Protect nine leads and air tubes, up to 4 mm thick, where they run through the spinning hollow shaft of a robot's forearm drive. The shaft turns at up to 3,750 rpm; the leads only twist, by 190° each way.

Sizes in mm, along the axis from the gear unit's mounting face on the forearm:
- In the forearm, an aluminium casting, is a recess 40 H7 and 3.3 deep. The gear unit covers it down to a 21 hole.
- Shaft and pulley have a 21 hole, and the pulley ends at 51.
- A fixed plate with a 32 hole stands from 60 to 68; the leads must be kept off its edge too.
- The leads' sections add up to 104 mm² and should fill less than half of the passage.
- They may press sideways by 10 N at the far end.
- 800 a year.

The space is tight: a 21 hole, with room to run and room for the leads. I take 20 outside and 18 inside. That leaves 0.5 all round, and the leads fill 104 of 254 mm², or 41%.

The wall is then only 1 mm on a tube held at one end, so stiffness picks the material. With 10 N at the end of 72 mm, 6061 aluminium bends 0.007. A plastic such as acetal would bend about 0.16 there and 0.09 where the pulley ends, almost a fifth of the running gap, before any creep. I turn it from bar and hard anodise it, which gives the leads a hard, smooth surface.

At 72 long it ends almost 4 past the fixed plate. The flange is 3 thick and 0.05 tight in the recess. It sits 0.3 below the mounting face so that the gear unit seats on the casting, and the unit's 21 hole keeps the flange from coming out. The mouth of the bore is chamfered by 1.5.

The model, in FreeCAD:

```python
"""J4 sleeve. Aluminium, for a thin wall that stands stiff inside the pulley; the leads fill 41% of it."""

import FreeCAD as App
import Part
from FreeCAD import Vector

LEAD = 0.5  # lead-in chamfer of seats and spigots
SLEEVE_4 = (20, 18, 40, 72)
SLEEVE_FLANGE, SLEEVE_GRIP = 3, 0.1  # the flange's thickness; the grip is for other sleeves
FLANGE_GRIP = {1: SLEEVE_GRIP, 4: 0.05}


def sleeve_profile(outer, bore, flange, length, grip=0, flange_grip=-0.2):
    """Keeps the leads off the gear unit's fast shaft and the plate's edge. z = 0 is the flange's face toward the gear unit, 0.3 below the mounting face; the tube runs along +z."""
    edge, skin, rim = min((outer - bore) / 6, LEAD), (outer + grip) / 2, (flange + flange_grip) / 2
    return [(bore / 2, -SLEEVE_FLANGE, 1.5), (rim, -SLEEVE_FLANGE, LEAD), (rim, 0), (skin, 0), (skin, length, edge), (bore / 2, length, edge)]


profile = sleeve_profile(*SLEEVE_4, flange_grip=FLANGE_GRIP[4])

points = []
for i, corner in enumerate(profile):
    point = Vector(corner[0], 0, corner[1])
    if len(corner) > 2:
        for neighbour in (profile[i - 1], profile[(i + 1) % len(profile)]):
            direction = Vector(neighbour[0], 0, neighbour[1]) - point
            direction.normalize()
            points.append(point + direction * corner[2])
    else:
        points.append(point)

half = Part.Face(Part.makePolygon(points + [points[0]]))
result = half.revolve(Vector(0, 0, 0), Vector(0, 0, 1), 360)
Part.show(result)
```
